- Closes the outer side of a crawler module's hood, helps to carry its deck, and comes off for a track change.
- Datum: x from mid-length, z from the ground.
- Deck: 1476 long, underside at z 361.
- Five saddles, 202 apart from x -459: two M10 each, 69 apart, at z 156.
- End fenders: radius 160 about (±740, 205); two M10 each at radius 146, 2° and 34° above level.
- Idler clamp: M20, sliding from x 607 to 688 at z 157.
- Drive shaft spacer: 38 diameter at (-713, 148).
- Drive tie, which takes the 7 kN below: top at z 165, x -593 to -581; its end stops 1 mm short of the plate's inner face.
- Chain guard: three posts with 8 mm spigots at (-631, 230), (-563, 298) and (-507, 354).
- Road wheels: six, centres at z 100, x -500 to 440; their end screws stay in reach.
- Loads: 0.75 kN from the deck; 7 kN downward near x -595.
- Mud, stones. 200 a year.

One flat plate can do all this but one thing, so I laser-cut it from 4 mm S235. It passes outside the drive tie's end and can't stand on it, so the 7 kN needs a steel seat, 28 wide, 40 high and 12 thick, welded inside the plate at x -595 with its foot at z 165. The deck rests in a notch along the top edge, so its load goes straight into the plate and not through screws.

The lower edge follows what it has to reach. Five lobes, 100 wide, come down to z 140 for the saddle screws and leave the wheels' end screws in the open. At both ends a cheek drops to z 76 and covers most of sprocket and idler. Above z 193 the ends follow the fenders' radius.

The idler's slot is 142 × 22, which gives the M20 screw 120 of travel, more than it needs. The shaft hole is 42, 2 mm clear of the spacer all round. The guard posts' holes are 8.3, so the spigots locate the posts for welding.

Vent slots, four chevrons, a 160 × 22 window and two small pin holes are cut in the same run. The plate is powder coated.

CAD program (build123d, mm):

```python
"""Outer side plate. It is only screwed on, and comes off for a change of track or wheels."""

import math
from build123d import *

LENGTH = 1800
DECK_Z = 365
CLEAR = {3: 3.4, 4: 4.5, 5: 5.5, 6: 6.6, 8: 9, 10: 11, 12: 13}  # clearance holes, ISO 273
PLATE_T = 4
NOSE_R = 160
NOSE_Z = 193
NOSE_X, NOSE_CZ = LENGTH / 2 - NOSE_R, DECK_Z - NOSE_R
NOTCH_Z, NOTCH_R = 198, 12
LOBES, LOBE_PITCH, LOBE_FIRST, LOBE_W, LOBE_Z, LOBE_R = 5, 202, -459, 100, 140, 8
LOBE_XS = [LOBE_FIRST + k * LOBE_PITCH for k in range(LOBES)]
LOBE_BOLTS, LOBE_BOLT_Z = 69, 156
CHEEK_Z, CHEEK_R, CHEEK_END_R = 76, 45, 20
IDLER_CHEEK, DRIVE_CHEEK = (554, 766), (-803, -580)
VENT_XS, VENT_Z, VENT_L, VENT_W, VENT_PITCH = (9, 446), 313, 176, 9, 18
CHEVRON_X, CHEVRON_Z, CHEVRON_PITCH, CHEVRON_W, CHEVRON_UP, CHEVRON_DROP = 598, 246, 35, 10, 60, 34
SLOT_X, SLOT_L, SLOT_W = 667, 142, 22
WINDOW = (-480, 333, -320, 355)
PIN_HOLES = ((-85, 352), (106, 347))
PIN_HOLE_D = 4.5
SHAFT_HOLE = 42
DECK_L = 1476
FENDER_BOLTS = (2, 34)
FENDER_BOLT_R = 146
SPROCKET_X = -713
SPROCKET_Z = 148
IDLER_Z = 157


def along_chain(distance, angle):
    a = math.radians(angle)
    return SPROCKET_X + distance * math.cos(a), SPROCKET_Z + distance * math.sin(a)


GUARD_ANGLE = 45
GUARD_SCREWS = ((116, 10), (212, 10), (291, 8))  # distance from the drive shaft, thread
GUARD_POSTS = [along_chain(distance, GUARD_ANGLE) for distance, _ in GUARD_SCREWS]
POST_SPIGOT = 8
CAB_H = 380
CAB_TOP = DECK_Z + CAB_H


def polar(radius, degrees, centre=(0, 0)):
    return centre[0] + radius * math.cos(math.radians(degrees)), centre[1] + radius * math.sin(math.radians(degrees))


def holes(d, places):
    """A sketch of round holes."""
    with BuildSketch(mode=Mode.PRIVATE) as pattern:
        with Locations(*places):
            Circle(d / 2)
    return pattern.sketch


def rounded(corners):
    """A sketch from corners (x, y) or (x, y, radius)."""
    with BuildSketch(mode=Mode.PRIVATE) as shape:
        with BuildLine():
            Polyline(*[c[:2] for c in corners], close=True)
        make_face()
        for c in corners:
            if len(c) == 3:
                fillet(shape.vertices().sort_by_distance((c[0], c[1], 0))[0], c[2])
    return shape.sketch


def window(x0, y0, x1, y1, r):
    return rounded([(x0, y0, r), (x1, y0, r), (x1, y1, r), (x0, y1, r)])


def chevron():
    """Its upper arm ends square, its lower one level."""
    half = CHEVRON_W / 2 * math.sqrt(2)
    tip = [polar(CHEVRON_W / 2, way, polar(CHEVRON_UP, 45)) for way in (-45, 135)]
    return rounded([(-half, 0, 2), (CHEVRON_DROP - half, -CHEVRON_DROP, 2), (CHEVRON_DROP + half, -CHEVRON_DROP, 2), (half, 0), *[(*corner, 2) for corner in tip]])


def side_plate_outline():
    """What both side plates have; y is up. The deck lies in a notch in the top edge."""
    (d0, d1), (i0, i1), half = DRIVE_CHEEK, IDLER_CHEEK, LOBE_W / 2
    lobes = [c for x in LOBE_XS for c in ((x - half, NOTCH_Z, NOTCH_R), (x - half, LOBE_Z, LOBE_R), (x + half, LOBE_Z, LOBE_R), (x + half, NOTCH_Z, NOTCH_R))]
    with BuildSketch(mode=Mode.PRIVATE) as plate:
        with Locations((0, NOSE_CZ)):
            SlotOverall(LENGTH, 2 * NOSE_R)
        add(rounded([(-LENGTH, NOSE_Z), (d0, NOSE_Z, 4), (d0, CHEEK_Z, CHEEK_END_R), (d1, CHEEK_Z, CHEEK_R), (d1, NOTCH_Z, 4), *lobes, (i0, NOTCH_Z, 4), (i0, CHEEK_Z, CHEEK_R),
                     (i1, CHEEK_Z, CHEEK_END_R), (i1, NOSE_Z, 4), (LENGTH, NOSE_Z), (LENGTH, CAB_TOP), (-LENGTH, CAB_TOP)]), mode=Mode.INTERSECT)
        with Locations(*[(x, VENT_Z) for x in VENT_XS]):
            with GridLocations(0, VENT_PITCH, 1, 3):
                SlotOverall(VENT_L, VENT_W, mode=Mode.SUBTRACT)
        with Locations(*[(CHEVRON_X + k * CHEVRON_PITCH, CHEVRON_Z) for k in range(4)]):
            add(chevron(), mode=Mode.SUBTRACT)
        with Locations((0, DECK_Z)):
            Rectangle(DECK_L + 1, 2 * PLATE_T, mode=Mode.SUBTRACT)
        with Locations((SLOT_X, IDLER_Z)):
            SlotOverall(SLOT_L, SLOT_W, mode=Mode.SUBTRACT)
        add(holes(CLEAR[10], lobe_bolts() + fender_bolts()), mode=Mode.SUBTRACT)
    return plate.sketch


def lobe_bolts():
    return [(x + k * LOBE_BOLTS / 2, LOBE_BOLT_Z) for x in LOBE_XS for k in (-1, 1)]


def fender_bolts():
    return [(k * x, z) for k in (-1, 1) for x, z in (polar(FENDER_BOLT_R, a, (NOSE_X, NOSE_CZ)) for a in FENDER_BOLTS)]


with BuildPart() as plate:
    with BuildSketch():
        add(side_plate_outline())
        add(window(*WINDOW, 2), mode=Mode.SUBTRACT)
        add(holes(PIN_HOLE_D, PIN_HOLES), mode=Mode.SUBTRACT)
        add(holes(POST_SPIGOT + 0.3, GUARD_POSTS), mode=Mode.SUBTRACT)
        add(holes(SHAFT_HOLE, [(SPROCKET_X, SPROCKET_Z)]), mode=Mode.SUBTRACT)
    extrude(amount=PLATE_T)

result = plate.part
```
